The underside of a kettle's jug, with its heater connections, is closed by this cover, on which the full jug of 1.3 kg stands. Heights are from the table, radii from the jug's axis. The jug's steel bead, 58.8 mm in radius, starts at 20 mm. Three screw posts at a radius of 26 mm, 120 degrees apart, end at 7 mm, and the handle's foot ends at 8 mm at a radius of 45 mm; all take 2.9 mm screws from below. A round coupler 34 mm across must reach the power base through the middle. A signal lens, 21.5 by 8 mm, sits in the side at 12.8 mm height on a seat 55 mm from the axis, with a lamp of 5 by 20 mm lying behind it at 43 mm. Two wires of 2 mm enter over the handle's foot, which comes in as a tongue 6.9 mm wide with its underside at 15 mm, and which pulls outward with 10 N. Drips must not reach the coupler. The plan is 200,000 a year.

Flame-retardant polypropylene is the choice around mains connections, moulded as a cup with 2 mm walls. The flat underside reaches a radius of 44.5 mm for a steady stand, and the side curves out to 57.3 mm, just inside the bead.

Four sunk seats bring the screws up to the posts and keep their heads off the table. The middle opening leaves 0.3 mm round the coupler. A kerb surrounds it, 4.5 mm above the cover's floor, and six 5 mm holes outside the kerb let drips out before they can climb it. Holes of 2.5 mm would be too small: surface tension can hold 4 x 0.072 / (1000 x 9.81 x 0.0025) = 11.7 mm of water above the tip of a hanging drop. Less 2 mm of floor and 1.3 mm of drop, some 8 mm could stand on the floor, and the kerb floods at 4.5 mm. In the flat underside the table would also shut them, so the holes lie at a radius of 49 mm, where the underside has curved 0.9 mm clear of the table. A 5 mm hole holds 5.9 mm above the tip of its drop. With the jug lifted, less 2 mm of floor and the 1.6 mm that the drop hangs below the flat underside, some 2.3 mm can stand on the floor, well under the kerb; on the table the drop touches down sooner and runs off.

The side swells locally to give the lens a flat seat. One slide forms the oval pocket and its window, 17 by 4.6 mm. Two ribs behind the window catch the lens, and two forks with end stops clip the lamp. A notch at the back admits the handle's foot and the wires.

The part in CadQuery (millimetres):

```python
"""Bottom cover."""

import math

import cadquery as cq

WALL = 2
PLAY = 0.3
DRAFT = 0.6
CLEAR = 3.4
SEAM_Z = 20
POST_R, POST_ANGLES, POST_Z = 26, (0, 120, 240), 7
COUPLER_R = 17
BOWL = [(44.5, 0), (55.2, 7.5), (57.3, SEAM_Z)]
LENS_Z = 12.8
LENS_W = 21.5
LENS_H = 8
LENS_SEAT = 55
LENS_BACK = 53.4
SWELL = (19, 7.5)
WINDOW_W, WINDOW_H, LENS_CATCH = 17, 4.6, 50
LAMP_Y, LAMP_D, LAMP_L = -43, 5, 20
KERB_Z = 6.5  # keeps drips from the coupler
HEEL_Z = 15
TAIL_Z = 8
TAIL = (45, 0, TAIL_Z)  # screw at the handle's foot


def polar(r, angles, z):
    return [(r * math.cos(math.radians(a)), r * math.sin(math.radians(a)), z) for a in angles]


LENS = cq.Plane.named("XZ", (0, -LENS_SEAT, LENS_Z))  # z stands out of the cover
LENS_WALL = cq.Plane(
    origin=(0, -LENS_BACK, LENS_Z),
    xDir=(1, 0, 0),
    normal=(0, -math.cos(math.radians(0.7)), -math.sin(math.radians(0.7))),
)  # the drafted inner face that its window opens into
COVER_SCREWS = polar(POST_R, POST_ANGLES, POST_Z) + [TAIL]


def bowl(inset):
    return (
        cq.Workplane("XZ")
        .moveTo(0, inset)
        .lineTo(BOWL[0][0], inset)
        .tangentArcPoint((BOWL[1][0] - 0.93 * inset, BOWL[1][1] + 0.36 * inset), relative=False)
        .tangentArcPoint((BOWL[2][0] - inset, SEAM_Z), relative=False)
        .lineTo(0, SEAM_Z)
        .close()
        .revolve(360, (0, 0, 0), (0, 1, 0))
    )


def beyond_lens_wall():
    """All that lies outward of the lens wall."""
    return cq.Workplane(LENS_WALL).rect(200, 200).extrude(50)


def lens_pocket():
    window = cq.Workplane(LENS).rect(WINDOW_W, WINDOW_H).extrude(-WALL)
    return (
        cq.Workplane(LENS)
        .ellipse(LENS_W / 2 + 0.15, LENS_H / 2 + 0.15)
        .extrude(20)
        .union(window)
        .intersect(beyond_lens_wall())
    )


def wire_notch():
    """The way in for the wires and the handle's foot."""
    return (
        cq.Workplane("XY", origin=(BOWL[2][0], 0, HEEL_Z - 2 * PLAY))
        .rect(10, 7.6)
        .extrude(10, taper=-3)
    )


# the swell under the lens
cover = (
    cq.Workplane("XZ", origin=(0, -58, LENS_Z + 2))
    .ellipse(SWELL[0], SWELL[1])
    .workplane(offset=-10)
    .ellipse(SWELL[0] + 5, SWELL[1] + 5)
    .loft()
    .intersect(cq.Workplane(obj=cq.Solid.makeCone(54.4, BOWL[2][0] - 0.4, SEAM_Z)))
    .union(bowl(0))
    .cut(bowl(WALL).cut(beyond_lens_wall()))
)

# sunk screw seats
down = cq.Vector(0, 0, -1)
spread = math.tan(math.radians(1))
for x, y, z in COVER_SCREWS:
    height = z - WALL + 0.2
    post = cq.Solid.makeCone(4.8, 4.8 + height * spread, height, cq.Vector(x, y, z), down)
    sink = cq.Solid.makeCone(3.2, 3.2 + 10 * spread, 10, cq.Vector(x, y, z - WALL), down)
    cover = cover.union(cq.Workplane(obj=post)).cut(cq.Workplane(obj=sink))
cover = cover.cut(
    cq.Workplane("XY")
    .pushPoints([(x, y) for x, y, z in COVER_SCREWS])
    .circle(CLEAR / 2)
    .extrude(SEAM_Z)
)

kerb = cq.Solid.makeCone(COUPLER_R + WALL, COUPLER_R + WALL - 0.2, KERB_Z)
bore = cq.Solid.makeCone(COUPLER_R + PLAY, COUPLER_R + PLAY + 0.1, KERB_Z)
cover = cover.union(cq.Workplane(obj=kerb)).cut(cq.Workplane(obj=bore))

# drains, where the underside has curved clear of the table
cover = cover.cut(
    cq.Workplane("XY").polarArray(49, 30, 360, 6).circle(2.5).extrude(SEAM_Z)
)

# ribs that the lens snaps behind
rib_l = LENS_BACK - LENS_CATCH + 0.5
rib_h = LENS_Z + 3
foot = 2 * rib_h * math.tan(math.radians(DRAFT))  # what the draft adds at the floor
ribs = (
    cq.Workplane("XY", origin=(0, -LENS_CATCH - rib_l / 2, 0.5))
    .rarray(WINDOW_W + 1.6, 1, 2, 1)
    .rect(1.4 + foot, rib_l + foot)
    .extrude(rib_h, taper=DRAFT)
    .intersect(bowl(0.8))
)
cover = cover.union(ribs).cut(wire_notch()).cut(lens_pocket())

# the lamp's clips and end stops
lamp = (
    cq.Workplane("YZ", origin=(0, LAMP_Y, LENS_Z))
    .circle(LAMP_D / 2 - 0.04)
    .extrude(LAMP_L / 2, both=True)
)
mouth = cq.Workplane("XY", origin=(0, LAMP_Y, LENS_Z)).box(
    LAMP_L, LAMP_D - 0.45, 5, centered=(True, True, False)
)
clips = (
    cq.Workplane("XY", origin=(0, LAMP_Y, WALL - 0.2))
    .pushPoints([(-7, 0), (7, 0)])
    .rect(1.8, LAMP_D + 3)
    .extrude(LENS_Z + 0.7, taper=DRAFT)
    .cut(lamp)
    .cut(mouth)
)
stops = (
    cq.Workplane("XY", origin=(0, LAMP_Y, WALL - 0.2))
    .rarray(LAMP_L + 1.8, 1, 2, 1)
    .rect(1.6, LAMP_D - 1)
    .extrude(LENS_Z - WALL + 0.2, taper=DRAFT)
)
cover = cover.union(clips).union(stops)

result = cover
```
